Subject: oil store for a pump bearing. Four identical pieces go into each pump, so we need 6,000 a year, plus spares, as the lower three are renewed about every four years.

Three lie under the bearing in a cup of 40 mm bore. Together with a 2 mm wick they fill a height of 13.5 mm and should be slightly squeezed. A spinning cone, up to 10 mm across at this height, runs through their middle.

The fourth lies above the bearing, in a housing of 40 mm bore and 4 mm height. There the 12 mm shaft, at 49,200 rpm, throws off oil that has crept up, and this piece must catch it.

Three porous rods, 2.5 mm thick on a 37 mm circle, touch the upper piece and the top one below, and lead the oil back. The pieces must hold themselves in place, never touch a rotating part, and work in vacuum.

Felt soaks up oil, holds it and passes it on by contact, without a pump. A flat ring does for all four places and is cut from sheet with a steel-rule die.

It is 40.5 mm across, 0.5 mm over the bores, so it grips without fasteners.

The thickness is 4 mm. That fills the upper housing exactly, and below it gives 3 × 4 + 2 = 14 mm in a height of 13.5. The half millimetre of squeeze keeps felts, wick and rods in contact. A gap there would stop the oil.

The 18 mm hole leaves 3 mm round the shaft and at least 4 mm round the cone, so loose fibres stay clear. Thrown oil crosses the 3 mm easily. The ring still covers the rods, which reach in to 34.5 mm across.

Each ring has π/4 × (4.05² − 1.8²) × 0.4 = 4.1 cm³, so the lower three offer about 12 cm³ of felt to store oil.

The part in CadQuery (millimetres):

```python
"""Oil felt."""

import cadquery as cq

FELT_D = 40.5
FELT_BORE = 18
FELT_T = 4

result = (
    cq.Workplane("XY")
    .circle(FELT_D / 2)
    .circle(FELT_BORE / 2)
    .extrude(FELT_T)
)
```
